Between each end of a gantry's side tie and its column there is a gap, nominally 3 mm, that varies with how the columns were set. We need a packing piece for it, 48 a year at the nominal thickness.

The tie ends in a flat steel face, 140 mm wide and 220 mm high. Four M12 screws pass through it into the column, at ±43 mm sideways and ±88 mm up and down from the centre. The joint carries 5 kN of push or pull and 2 kN·m of bending, so it must stay tightly clamped. The packing must not work its way out over the years. The joint is exposed to the air of a dusty hall, and fitters choose among thicknesses on site.

A clamped joint that bends needs support over its whole face. The shim therefore has the tie end's full outline, 140 x 220 mm with 6 mm corners, and not just a washer at each screw.

It is laser-cut from 3.04 mm S235 sheet. Strength hardly matters under pure pressure, so a plain mild steel does. The same outline can be cut from thinner or thicker sheet for the other leaves.

The four 13.5 mm holes are closed. Open slots would let a fitter slip the shim in with the screws only loosened, but it could also creep out. With closed holes the screws must come out first, and then hold the shim for good.

Zinc plating protects it without the uneven thickness and softness of paint inside a clamped joint.

The model, in CadQuery:

```python
"""Tie shim."""

import cadquery as cq

SHIM_T = 3.04  # the nominal pack; thinner and thicker leaves fit the tie to its gap
TIE_PLATE = (140, 220)
TIE_BOLT = (43, 88)
CLEARANCE = {12: 13.5}

result = (
    cq.Workplane("XY")
    .box(*TIE_PLATE, SHIM_T, centered=(True, True, False))
    .edges("|Z")
    .fillet(6)
    .faces(">Z")
    .workplane(origin=(0, 0, SHIM_T))
    .rarray(2 * TIE_BOLT[0], 2 * TIE_BOLT[1], 2, 2)
    .hole(CLEARANCE[12])
)
```
